- Closes a round service opening in a robot's arm, over the screws that hold a gear unit.
- It lies on a flat machined ring, Ø110 inside and Ø146 outside, with four M5 threads equally spaced on a 128 circle.
- The nearest screw head is 64 behind the ring's face.
- It rides on the moving arm, 840 from the shoulder, so weight counts.
- Someone may lean on it: 300 N in the middle.
- Coolant mist and chips outside; no oil or pressure inside.
- It comes off when those screws are checked. Yearly need: 60.

This is a flat lid with nothing to seal but dirt, so a laser-cut disc is enough. At Ø144 it covers the ring and stays 1 inside its edge. Four holes of 5.5 take the M5 screws on the 128 circle, with 5 of metal left outside them. I make it from 5052 aluminium, 3 thick, which weighs 0.13 kg; steel would weigh nearly three times as much on a moving arm. With 300 N in the middle, a disc of this size held at the screw circle bends by less than 0.4 mm, and the nearest thing behind is 64 away. The alloy stands up to coolant, and powder coating covers the cut edge.

CAD program (CadQuery, mm):

```python
"""Elbow hub cover."""

import cadquery as cq

COVER_T = 3
CLEAR = {3: 3.4, 4: 4.5, 5: 5.5, 6: 6.6, 8: 9, 10: 11, 12: 13.5, 16: 17.5}

d = 144
pcd = 128

cover = (
    cq.Workplane("XY")
    .circle(d / 2)
    .extrude(COVER_T)
    .faces(">Z")
    .workplane(origin=(0, 0, COVER_T))
    .polarArray(pcd / 2, 45, 360, 4)
    .hole(CLEAR[5])
)

result = cover
```
